Three motor leads run along the top of each arm of a quadcopter, right under the propeller. They need a cover that keeps them flat and out of the blades.

- Cover 100 mm of lead, from 71 to 171 mm out from the aircraft's centre.
- The leads are 2.4 mm thick and lie side by side at 2.5 mm pitch.
- The arm's top is flat and at least 15 mm wide there, with no holes.
- A 12 x 5.4 mm plug is fixed to the leads' end. A motor must come off in the field with that plug on, leaving the cover on the arm.
- Stay under 6 mm high.
- Propeller wash, sun and grit; no load beyond the leads' own spring.
- 4,800 a year, and cheap.

A closed tube is ruled out at once: to pass a 12 mm plug it would have to be far larger than the leads. The guard is therefore an open clip of constant section, sawn to 100 mm from PVC profile. PVC is cheap and springy enough in a thin wall.

The section is 10.6 mm wide and 4.6 mm high with a 0.7 mm wall. Inside there are 9.2 x 3.2 mm for three leads that take up 7.4 x 2.4 mm. The floor is 7.9 mm wide and is taped to the arm. It stops 2 mm short of the far wall, which hangs free and ends 0.7 mm above the arm. Lift that wall with a finger and the leads slip in or out sideways. The upper corners are rounded to 2 mm, and the free edges to 0.3 mm so that they don't cut the insulation. The sawn ends, which the leads also cross, would chafe them if left square, so a scraper is run round each after sawing and breaks its edges by 0.2 mm. That leaves a flat 0.3 mm wide on the 0.7 mm wall; a break of 0.3 mm would use up the roundings of the free edges.

The model, in build123d:

```python
"""Lead guard. x runs outward along the arm from the guard's inner end, which lies 71 mm from the aircraft's centre; z = 0 is the arm's top."""

from functools import cache
from build123d import *

GUARD_L = 100
GUARD_W = 10.6
GUARD_H = 4.6
GUARD_WALL = 0.7
GUARD_SLIT = 2  # one side springs up from the floor, and the leads slip under it with their plug on
GUARD_BREAK = 0.2  # scraped round the sawn ends, so that they don't chafe the leads; less than the 0.3 roundings it runs over


def outline(corners):
    """A flat face through corners (x, y, radius)."""
    with BuildSketch(mode=Mode.PRIVATE) as face:
        points = [c[:2] for c in corners]
        area = sum(a[0] * b[1] - a[1] * b[0] for a, b in zip(points, points[1:] + points[:1]))
        Polygon(*(points if area > 0 else points[::-1]), align=None)
        for x, y, radius in corners:
            if radius:
                fillet(face.vertices().sort_by_distance((x, y, 0))[0], radius)
    return face.sketch


def guard_section():
    """An open clip: the floor is stuck to the arm, and the far side hangs free."""
    half, wall = GUARD_W / 2, GUARD_WALL
    inner, lip = half - wall, half - wall - GUARD_SLIT
    return outline([(lip, 0, 0.3), (-half, 0, 0.3), (-half, GUARD_H, 2), (half, GUARD_H, 2), (half, wall, 0.3), (inner, wall, 0.3),
                    (inner, GUARD_H - wall, 2 - wall), (-inner, GUARD_H - wall, 2 - wall), (-inner, wall, 0.3), (lip, wall, 0.3)])


@cache
def make_lead_guard():
    with BuildPart() as guard:
        extrude(Plane.YZ * guard_section(), amount=GUARD_L)
        chamfer(guard.edges().group_by(Axis.X)[0] + guard.edges().group_by(Axis.X)[-1], GUARD_BREAK)
    return guard.part


result = make_lead_guard()
```
